Where a robot's cable harness enters the cover on its lower arm, a gap stays open round it. Dust and coolant mist must be kept out there, 2,000 times a year.

Zero is on the arm's flat gasket, straight below the harness. The harness is 11 mm thick, is clipped to the arm, and has its centre 7 mm above the gasket. The opening in the cover's 3 mm wall is 32 mm wide at the gasket, 28 wide at the top and 21 high, with its upper corners rounded by 6.

The cover comes off for service while the harness stays plugged in at both ends, so the seal must go on and off sideways. The harness shifts a little as the arm moves, and the cover's edge may lie 1 mm off its place.

The gap has an odd shape, the harness moves and the cover's edge isn't exact, so something soft has to fill it. I cut a saddle from foam sheet on a steel-rule die, which is cheap and quick for a flat shape.

Its outline is the opening enlarged by 2 mm at the sides and at the top: about 36 mm wide at the foot and 23 high. The cover squeezes it by that much, and an edge that lies 1 mm off still leaves 1 mm of squeeze. With only 1.15 mm more at the top, such an edge would leave 0.15 there, less than a die holds in foam.

A round hole as wide as the harness, 11 mm, has its centre 7 mm above the foot, and a plain slit runs from it down to the foot. So the saddle is spread over the harness from above without a plug being pulled. Over 10 mm of foam stays above the harness and 12 beside it, enough to follow its small movements.

An open slot of 11 mm would go on more easily, but it would leave a gap under the harness: 1.5 mm high in the middle and 11 wide at the gasket, about 29 mm² in all. Dust and mist would get in there, and a squeeze of 2 mm a side can't close it. With the slit, the foam's two ends slide in under the harness along the gasket, and the cover presses the slit shut. The model shows the slit 0.1 mm wide, but the die's knife takes no foam out.

The thickness along the harness is 10 mm, against a cover wall of 3, so the wall still bears on foam if the saddle sits a few millimetres off.

The part in OpenSCAD (millimetres):

```openscad
/*
Mouth seal. A foam saddle that closes the arm cover's mouth over the harness.

x points up from the arm and z along the harness. The brief's zero lies at x = 138.85, y = -3.
*/

$fn = 96;

GASKET_LEFT = 0.85;
ARM_OUTER = 138;

CLIP_BAND = 0.8;
CLIP_LINER = 1.5;
TRUNK_CLIP = 11;

ARM_CLIPS_Y = -3;
HOOD_MOUTH = [[ARM_OUTER - 10, -20], [ARM_OUTER + 21, -17], [ARM_OUTER + 21, 11], [ARM_OUTER - 10, 14]];
HOOD_CORNER = 6;
MOUTH_SEAL = 10;
MOUTH_SQUEEZE = 2;
MOUTH_SLIT = 0.1;  // a plain cut, given a width only to be drawn

function clip_height(d) = d / 2 + CLIP_LINER + CLIP_BAND;

module outline() {
    offset(r = HOOD_CORNER + MOUTH_SQUEEZE)
        offset(delta = -HOOD_CORNER)
            polygon(HOOD_MOUTH);
}

module above_gasket() {
    translate([ARM_OUTER + GASKET_LEFT, -50])
        square(100);
}

module saddle() {
    linear_extrude(height = MOUTH_SEAL)
        difference() {
            intersection() {
                translate([GASKET_LEFT, 0]) outline();  // the cover stands on the gasket
                above_gasket();
            }
            translate([ARM_OUTER + clip_height(TRUNK_CLIP), ARM_CLIPS_Y]) {
                circle(d = TRUNK_CLIP);
                translate([-clip_height(TRUNK_CLIP), -MOUTH_SLIT / 2])
                    square([clip_height(TRUNK_CLIP), MOUTH_SLIT]);  // down through the foot
            }
        }
}

saddle();
```
